- Fixes the right end of a 1U patch panel to the rack and steadies its rear cable support. 30,000 a year.
- Origin in the middle of the panel's face: x right, y back, z up, in mm.
- Rack: M6 screws at x = 232.55, z = ±15.875; panel edge at x = 241.3, height 43.6. Behind the rack face everything stays inside x = 225.
- Cover: its back lies on the ear at y = 2.5. The ear shows at the corners and must match its grey.
- Frame: 1.5 thick, y = 14 to 15.5, ending at x = 220.1, with two tenons 8 high and 1.5 long at z = 2.7 and -12.3.
- Support arm: outer face at x = 220. Its M3 screw, with a 6 mm washer and 2.4 of head outside, arrives from behind 9 high, then drops to y = 22, z = -9.5. The arm must seat on the frame first.
- Loads: 25 N down at y = 141; 184 N rearward on the screw when the support is pushed up.
- The screw's washer must find bare, rust-free metal for earth.

The ear has to turn a load hanging 141 mm behind the face into two rack screws. I bend 1.5 mm stainless 304 into an angle: a face on the rack, and a cheek running back to y = 30. The cheek stands on edge, so the 25 N bends it in its own plane: 25 × 137 / (1.5 × 43.6² / 6) = 7 MPa ahead of the frame. The face beside the bend works harder and needs a test.

Mortises of 1.8 x 8.3 take the tenons for welding from outside. The screw drops into a fork 3.8 wide. Its rear prong stops at z = -5.5, so the raised screw passes over it, and the slot's floor leaves 0.7 below the seated screw. The prong is 6.1 wide; its 184 N is the least certain load.

Rack slots of 9.5 x 6.6 allow for post spacing. A progressive die makes the ear, with a 4 mm hole for the welding jig. Only the front is painted, which leaves the cheek bare for earth.

CAD program (FreeCAD, mm):

```python
"""Right ear. A rack ear, bent back into a cheek outside the arm, which takes the support's moment in its own plane"""

import FreeCAD as App
import Part
from FreeCAD import Vector
from math import sqrt

WIDTH, HEIGHT, CORNER_R = 482.6, 43.6, 4
RACK_X, RACK_Z = 465.1, 31.75
RACK_SLOT = (9.5, 6.6)
FACE_T = 2.5
T = 1.5
PUNCH_R = 0.8
WEB_Y = 14
FLANGE_Y = 30
OPENING_R = 0.3
TENON_L, TENON_PITCH, TENON_PLAY = 8, 15, 0.3
CHEEK_PLAY = 0.1  # the arms spring in or are drawn out to the cheeks, by 0.5 at 10 N
CLAMP_Y, CLAMP_Z = 22, -9.5
FORK_W, FORK_R = 3.8, 1.5
FORK_LOW, FORK_TOP = CLAMP_Z - 0.3, CLAMP_Z + 4  # the hook seats before the screw meets the fork's end
JIG_HOLE = 4
SUPPORT_W = 440
ARM_TOP = 13  # lifted off its sill, the arm stays within the 1U
HOOK_NECK = 6
HOOK_SLOT = 1.8
ARM_X = SUPPORT_W / 2
HOOK_PLAY = (HOOK_SLOT - T) / 2
NECK_Z = ARM_TOP - HOOK_NECK
SILL_Z = NECK_Z - PUNCH_R + sqrt(PUNCH_R**2 - (PUNCH_R - HOOK_PLAY)**2)  # the slot's round end centres on the sill
CHEEK_X = ARM_X + CHEEK_PLAY
TENON_Z = [SILL_Z - TENON_L / 2 - TENON_PITCH, SILL_Z - TENON_L / 2]  # the upper tenon lies right under the sill

X, Y, Z = Vector(1, 0, 0), Vector(0, 1, 0), Vector(0, 0, 1)


def line(a, b):
    return Part.LineSegment(a, b).toShape()


def arc(a, b, c):
    return Part.Arc(a, b, c).toShape()


def slot(center, along, across, length, width):
    r = width / 2
    u, v = along * r, across * r
    a = center + along * (length / 2 - r)
    b = center - along * (length / 2 - r)
    return Part.Face(Part.Wire([
        arc(a - v, a + u, a + v),
        line(a + v, b + v),
        arc(b + v, b - u, b - v),
        line(b - v, a - v),
    ]))


def edges_along(shape, axis):
    return [
        e for e in shape.Edges
        if isinstance(e.Curve, Part.Line)
        and abs(e.tangentAt(e.FirstParameter).dot(axis)) > 0.999
    ]


# The bent sheet, with an inner radius of T
bend_x, bend_y = CHEEK_X + 2 * T, FACE_T + 2 * T


def at(x, y):
    return Vector(x, y, -HEIGHT / 2)


def mid_bend(r):
    return at(bend_x - r * sqrt(0.5), bend_y - r * sqrt(0.5))


profile = Part.Wire([
    line(at(CHEEK_X, FLANGE_Y), at(CHEEK_X, bend_y)),
    arc(at(CHEEK_X, bend_y), mid_bend(2 * T), at(bend_x, FACE_T)),
    line(at(bend_x, FACE_T), at(WIDTH / 2, FACE_T)),
    line(at(WIDTH / 2, FACE_T), at(WIDTH / 2, FACE_T + T)),
    line(at(WIDTH / 2, FACE_T + T), at(bend_x, FACE_T + T)),
    arc(at(bend_x, FACE_T + T), mid_bend(T), at(CHEEK_X + T, bend_y)),
    line(at(CHEEK_X + T, bend_y), at(CHEEK_X + T, FLANGE_Y)),
    line(at(CHEEK_X + T, FLANGE_Y), at(CHEEK_X, FLANGE_Y)),
])
ear = Part.Face(profile).extrude(Z * HEIGHT)
corners = [e for e in edges_along(ear, Y) if e.CenterOfMass.x > bend_x]
ear = ear.makeFillet(CORNER_R, corners)

rack_holes = [Part.makeCylinder(JIG_HOLE / 2, T, Vector(RACK_X / 2, FACE_T, 0), Y)]
for z in (-RACK_Z / 2, RACK_Z / 2):
    rack_slot = slot(Vector(RACK_X / 2, FACE_T, z), X, Z, *RACK_SLOT)  # 19 inch rack, M6
    rack_holes.append(rack_slot.extrude(Y * T))

# Mortises for the frame, and a fork, open at the top, for the clamp screw
mortises = []
for z in TENON_Z:
    width, length = T + TENON_PLAY, TENON_L + TENON_PLAY
    mortise = Part.makeBox(
        T, width, length,
        Vector(CHEEK_X, WEB_Y + T / 2 - width / 2, z - length / 2),
    )
    mortises.append(mortise.makeFillet(OPENING_R, edges_along(mortise, X)))
fork = slot(
    Vector(CHEEK_X, CLAMP_Y, HEIGHT / 2), Z, Y,
    HEIGHT - 2 * FORK_LOW + FORK_W, FORK_W,
).extrude(X * T)
fork_top = Part.makeBox(T, FLANGE_Y, HEIGHT, Vector(CHEEK_X, CLAMP_Y, FORK_TOP))

for opening in rack_holes + mortises + [fork, fork_top]:
    ear = ear.cut(opening)

fork_corners = [
    e for e in edges_along(ear, X)
    if CHEEK_X < e.CenterOfMass.x < CHEEK_X + T
    and e.CenterOfMass.y > CLAMP_Y - FORK_W
    and e.CenterOfMass.z > CLAMP_Z
]
ear = ear.makeFillet(FORK_R, fork_corners)

result = ear
Part.show(result)
```
